A shelf inside a cleaning robot carries the electronics and steadies the handlebar's mast. Origin: drive axle's centre; x right as seen from the front, y aft, in mm. The shelf's underside is 300 above the floor.

- Two uprights below: M5 at (±112, −231) and (±112, −175). A screw in the left one's foot, at (−149, −175), is driven from above through the shelf.
- Mast, 28 diameter, at (0, −330). Its clamp, 15 high, sits on top, with M5 bolts at (±10, −295), and pushes 1.1 kN aft or 520 N sideways.
- Deck pillars, M5: (±32, −180). Body shell, M5: (±203, −118). Cover posts, M4: (±189, −142), (78.5, −92).
- Four boards, centre and hole spacing: (−110, −126) 130 × 70; (20, −122) 90 × 60; (0, −229) 120 × 64; (132, −126) 80 × 70.
- Five leads go down behind it at x −174, −142, −70, −14 and 57.
- A dust box starts at y −66.
- Dry indoor air; 200 a year.

The boards weigh little, so the mast decides the strength. A flat 3 mm S235 sheet takes the mast's push nearly in its own plane, where it is stiffest. The neck behind the mast is 42 mm wide. Pushed aft, its net section carries 1,100 / 88 = 13 MPa; pushed sideways, the neck's root sees 520 × 58 / 882 = 34 MPa. The clamp grips the mast 9 mm above the sheet's middle, and that counts for more: an aft push also bends the neck, 1,100 × 9 / 63 = 157 MPa, so about 170 MPa in all against the steel's 235. A sideways push twists it, 520 × 9 / 126 = 37 MPa in shear.

Behind the neck the sheet widens to 428 mm so that all four boards lie side by side, within reach from above. Clinch nuts and standoffs are pressed into plain laser-cut holes, so nothing needs tapping.

Five 22 mm tabs are bent down from the rear edge. Each lead passes over a rounded bend instead of a cut edge, and is tied through two slots in its tab. Two more pairs of slots hold the side looms. Zinc plating is enough for dry air.

CAD program (FreeCAD, mm):

```python
"""The shelf, or bridge: x and y from the drive axle's centre, z from the shelf's underside."""

import FreeCAD as App
import Part
from FreeCAD import Vector
from math import asin, cos, radians, sin, tan

SIDES = (1, -1)  # right (+x), left
CLEAR = {3: 3.4, 4: 4.5, 5: 5.5, 6: 6.6}
WALL = 3  # vacuum-formed ABS, as drawn down
NOSE_Y = -344
NOSE_R, SIDE_R, HIP_R = 220, 530, 220  # three tangent arcs make the plan
NOSE_A, HIP_A, TAIL_A = 60, 90, 156  # headings at which they end, from straight ahead
WAIST_Z = 230
TUMBLE_R = 2000
RECESS_DEEP = 3.5
MAST_Y = -330
PILLAR_AT = [(32, -180), (-32, -180)]
PAN_T = 5
SHEET = 3
PAN_Z = 169
PAN_TOP = PAN_Z + PAN_T
TONGUE_X = 21  # half width of what reaches forward to the mast
BLOCK_HOLE = 31
UPRIGHT_Y = -203
UPRIGHT_HOLE = 28
UPRIGHT_BOLT_X = 149
BRIDGE_BOLT_X = 112
BRIDGE_BOLTS = [(s * BRIDGE_BOLT_X, UPRIGHT_Y + t * UPRIGHT_HOLE) for s in SIDES for t in SIDES]
BRIDGE_Z = 300
BRIDGE_TOP = BRIDGE_Z + SHEET
BRIDGE_PLAN = [(TONGUE_X, -314), (TONGUE_X, -272), (75, -272), (150, -212), (184, -170), (214, -130), (214, -106), (184, -82)]
BLOCKS = [(42, PAN_TOP, WALL + RECESS_DEEP), (77, PAN_TOP, WALL), (125, PAN_TOP, WALL), (72.5, BRIDGE_TOP, WALL + 1.9)]  # heading, height and inset of the blocks bonded into a flank
CLAMP_HOLES = [(10, 35), (-10, 35)]
CLAMP_BOLTS = [(x, MAST_Y + y) for x, y in CLAMP_HOLES]
BRIDGE_TIES = {"right": (92, -240), "left": (-92, -240)}
DROP_TIES = {"charge": -174, "battery": -142, "head": -70, "right wheel": -14, "left wheel": 57}  # x of the tabs on the bridge's rear edge that the leads go down over
DROP_W, DROP_Y, DROP_Z = 22, BRIDGE_PLAN[-1][1] + 2 * SHEET + 1, -17
BOARD_EDGE = 5
BOARDS = {"Power board": ((-110, -126), (140, 80)), "Wheel driver": ((20, -122), (100, 70)), "Controller": ((0, -229), (130, 74)), "Computer": ((132, -126), (90, 80))}
SHIELD_POSTS = [(189, -142), (-189, -142), (78.5, -92)]


def rounded_face(points, radius):
    """A polygon in XY with all its corners rounded."""
    points = [Vector(x, y, 0) for x, y in points]
    corners = []
    for i, p in enumerate(points):
        u = (points[i - 1] - p).normalize()
        v = (points[(i + 1) % len(points)] - p).normalize()
        half = u.getAngle(v) / 2
        setback = radius / tan(half)
        middle = p + (u + v).normalize() * (radius / sin(half) - radius)
        corners.append((p + u * setback, middle, p + v * setback))
    edges = []
    for i, (start, middle, end) in enumerate(corners):
        edges.append(Part.LineSegment(corners[i - 1][2], start).toShape())
        edges.append(Part.Arc(start, middle, end).toShape())
    return Part.Face(Part.Wire(edges))


def bores(d, spots):
    """Cylinders that go through the sheet at each place."""
    return [Part.makeCylinder(d / 2, SHEET + 2, Vector(x, y, -1)) for x, y in spots]


def drop_tab(x):
    """A tab that leaves the rear edge and bends square down, radius SHEET inside."""
    edge_y = BRIDGE_PLAN[-1][1]
    bend_y, bend_z = DROP_Y - 2 * SHEET, -SHEET
    low = DROP_Z - 9
    c = cos(radians(45))

    def at(y, z):
        return Vector(x - DROP_W / 2, y, z)

    inner = Part.Arc(at(bend_y, 0), at(bend_y + SHEET * c, bend_z + SHEET * c), at(DROP_Y - SHEET, bend_z))
    outer = Part.Arc(at(DROP_Y, bend_z), at(bend_y + 2 * SHEET * c, bend_z + 2 * SHEET * c), at(bend_y, SHEET))
    profile = Part.Wire([
        Part.LineSegment(at(edge_y, 0), at(bend_y, 0)).toShape(),
        inner.toShape(),
        Part.LineSegment(at(DROP_Y - SHEET, bend_z), at(DROP_Y - SHEET, low)).toShape(),
        Part.LineSegment(at(DROP_Y - SHEET, low), at(DROP_Y, low)).toShape(),
        Part.LineSegment(at(DROP_Y, low), at(DROP_Y, bend_z)).toShape(),
        outer.toShape(),
        Part.LineSegment(at(bend_y, SHEET), at(edge_y, SHEET)).toShape(),
        Part.LineSegment(at(edge_y, SHEET), at(edge_y, 0)).toShape(),
    ])
    return Part.Face(profile).extrude(Vector(DROP_W, 0, 0))


def tie_slots(place, rotation):
    """Two slots beside a place, for a cable tie."""
    slots = []
    for x in (-5, 5):
        a, b, c, d = Vector(x + 2, -2, -1), Vector(x + 2, 2, -1), Vector(x - 2, 2, -1), Vector(x - 2, -2, -1)
        outline = Part.Wire([
            Part.LineSegment(a, b).toShape(),
            Part.Arc(b, Vector(x, 4, -1), c).toShape(),
            Part.LineSegment(c, d).toShape(),
            Part.Arc(d, Vector(x, -4, -1), a).toShape(),
        ])
        slot = Part.Face(outline).extrude(Vector(0, 0, SHEET + 2))
        slots.append(slot.transformed(App.Placement(place, rotation).toMatrix()))
    return slots


def board_holes(name):
    length, width = BOARDS[name][1]
    return [(s * (length / 2 - BOARD_EDGE), t * (width / 2 - BOARD_EDGE)) for s in SIDES for t in SIDES]


def standoff_spots():
    return [(middle[0] + x, middle[1] + y) for name, (middle, _) in BOARDS.items() for x, y in board_holes(name)]


def heading(angle):
    return Vector(sin(radians(angle)), -cos(radians(angle)), 0)


def plan_arcs():
    """Centre, radius, first and last heading of each arc of the right flank."""
    nose = Vector(0, NOSE_Y + NOSE_R, 0)
    side = nose - heading(NOSE_A) * (SIDE_R - NOSE_R)
    hip = side + heading(HIP_A) * (SIDE_R - HIP_R)
    return [(nose, NOSE_R, 0, NOSE_A), (side, SIDE_R, NOSE_A, HIP_A), (hip, HIP_R, HIP_A, TAIL_A)]


def plan_point(angle, inset=0, z=0):
    """The x and y of a point so far inside the right flank, square to it at a heading and height."""
    centre, radius = next((c, r) for c, r, _, last in plan_arcs() if angle <= last)
    lean = asin(max(z - WAIST_Z, 0) / TUMBLE_R)
    out = heading(angle) * cos(lean) + Vector(0, 0, sin(lean))
    point = centre + heading(angle) * (radius - TUMBLE_R * (1 - cos(lean))) - out * inset
    return point.x, point.y


def block_screws(height):
    return [(s * x, y) for s in SIDES for x, y in (plan_point(a, inset + BLOCK_HOLE) for a, z, inset in BLOCKS if z == height)]


plan = rounded_face(BRIDGE_PLAN + [(-x, y) for x, y in BRIDGE_PLAN[::-1]], 4)
bridge = plan.extrude(Vector(0, 0, SHEET))
bridge = bridge.multiFuse([drop_tab(x) for x in DROP_TIES.values()]).removeSplitter()

cuts = []
for x, y in BRIDGE_TIES.values():
    cuts += tie_slots(Vector(x, y, 0), App.Rotation(Vector(0, 0, 1), 90))
for x in DROP_TIES.values():
    cuts += tie_slots(Vector(x, DROP_Y, DROP_Z), App.Rotation(Vector(1, 0, 0), 90))

holes = {CLEAR[5]: BRIDGE_BOLTS + PILLAR_AT, CLEAR[4]: SHIELD_POSTS,
         6.4: CLAMP_BOLTS + block_screws(BRIDGE_TOP), 4.2: standoff_spots()}  # M5 clinch nuts, M3 standoffs
for d, spots in holes.items():
    cuts += bores(d, spots)
cuts += bores(10, [(-UPRIGHT_BOLT_X, UPRIGHT_Y + UPRIGHT_HOLE)])  # a driver reaches the left upright's foot

result = bridge.cut(cuts).removeSplitter()
Part.show(result)
```
